Output flange for a hollow wrist joint. z = 0 is the joint's front face, outward positive; mm.

- Crossed-roller bearing 20 × 31 × 5, z −7 to −2.
- Gear carrier below −7: a 16.6 hub rising 1.8, two 3 mm pins at y ±6.5 up to −1.5, M2 threads at x ±6.5. It must clamp the bearing's inner ring.
- A seal lip runs on 23.5 diameter, z −2 to 0.
- Driven pieces have two 3 mm dowel holes at y ±6.5, and either a press-fit 23 pocket, 20 across its flats, 3.5 deep with its floor at z 4 (the piece clears the joint's front face by 0.5), or four M2 clearance holes on a 14 circle.
- A 5 mm cable tube ends at −1.4 under a guide bush for a 7.5 seat; the 2.4 harness leaves sideways.

Torque is 7.4 N m, 10 at peak, with similar bending. 1,800 a year.

Torque enters by two pins and leaves by two dowels on the same lines, so one 3 mm hole, reamed right through, takes both. At peak each pin carries 10 / 0.013 = 770 N over 3.5 mm of hole, or 73 MPa. That suits 7075 aluminium, turned and then milled.

The bearing's seat is 4.8 mm long, 0.2 shorter than the ring, so two M2 screws draw the carrier against the ring and not against the flange. A 17 mm recess takes the carrier's hub. Above the seat come the 23.5 mm seal land, a 19 mm neck and the 23 mm head with two flats that clock the link.

A 4 mm slot across the head lets the harness out, and the carrier's screws are sunk from its floor. The 7.5 mm seat for the bush lies at its middle. Four M2 threads on the 14 mm circle hold a piece that is screwed on.

The part in CadQuery (millimetres):

```python
"""Small output flange."""

import cadquery as cq

BEARING_PRESS = 0.008
LEAD_IN = 0.3
PITCH = 0.4
CLEARANCE = 2.4
HEAD = 3.8

CARRIER_GRIP = 3
NIP = 0.2  # each seat is shorter by NIP than its roller bearing's ring, whose width may be 0.12 under
SLOT_FLOOR = 0.4
BELL_RADIUS = 1.75
BELL_Z = (-1.4, 0.6)
POCKET_CORNER = 6.2

# z = 0 is the retainer's front face; the output hub stands above it.
d = 44
lip = 2
roller = (20, 31, 5)  # crossed-roller bearing: bore, outside, width
tube = (5, 0.5)  # outside, wall
head, neck, flats, height = 23, 19, 20, 4  # hub: head, neck, across the flats, height
circle, size = 14, 2  # bolts in each hub: circle, thread
dowel = 3
way = 4  # width of the cable slots
carrier = (1.2, 2)  # the last carrier's plate: thickness of its rim, height of the room for its hub, which is 0.2 lower

gear_top = -lip - roller[2]
carrier_top = gear_top + carrier[1]
carrier_hub = roller[0] - 3  # diameter of the recess that takes it
seal = head + 0.5  # bore of the lip seal
tube_bore = tube[0] - 2 * tube[1]


def flange_profile():
    """A profile of (diameter, z)."""
    seat, bore, c = roller[0] + BEARING_PRESS, tube[0] + 0.1, LEAD_IN
    return [
        (bore, height),
        # From the hub's face to its root: a head, and a neck that a clamp's lip enters on larger joints.
        (head - 2 * c, height), (head, height - c), (head, height / 2), (neck, height / 2), (neck, 0),
        (seal - 2 * c, 0), (seal, -c), (seal, -lip), (seat, -lip),
        (seat, gear_top + NIP + c), (seat - 2 * c, gear_top + NIP), (bore, gear_top + NIP),
    ]


def hub_flats(more=0.01, corner=POCKET_CORNER + 1):
    """The waste around the head of a hub: round for the pilot, with two flats that clock it."""
    base = cq.Workplane("XY", origin=(0, 0, height / 2))
    hub = (
        base.circle(head / 2 + more).extrude(height / 2)
        .intersect(base.rect(2 * head, flats + 2 * more).extrude(height / 2))
        .edges("|Z").edges(">Y or <Y").fillet(corner)
    )
    return base.circle(head).extrude(height / 2).cut(hub)


body = (
    cq.Workplane("XZ")
    .polyline([(diameter / 2, z) for diameter, z in flange_profile()]).close()
    .revolve(360, (0, 0, 0), (0, 1, 0))
    .cut(hub_flats())
)

slot = cq.Workplane("XY", origin=(0, 0, SLOT_FLOOR)).rect(d, way).extrude(height - SLOT_FLOOR)
recess = cq.Workplane("XY", origin=(0, 0, gear_top)).circle(carrier_hub / 2).extrude(carrier[1])
body = body.cut(slot).cut(recess)

thread = height + 2 * PITCH
length = height - carrier_top
planet_radius = (circle - 1) / 2

result = (
    body.copyWorkplane(cq.Workplane("XY", origin=(0, 0, height)))
    .polarArray(circle / 2, 45, 360, 4)
    .cboreHole(size - PITCH, size, thread, thread + 2 * PITCH)
    # Each reamed hole takes a dowel at its front and a pin of the carrier at its back.
    .pushPoints([(0, planet_radius), (0, -planet_radius)])
    .hole(dowel, length + 1)
    # From the floor of the cable slot they draw the carrier's rim against the roller bearing's inner ring.
    .pushPoints([(planet_radius, 0), (-planet_radius, 0)])
    .cboreHole(CLEARANCE, HEAD + 0.5, length - CARRIER_GRIP, length)
    .pushPoints([(0, 0)])
    .hole(tube_bore + 2 * BELL_RADIUS, height - BELL_Z[0])
)
```
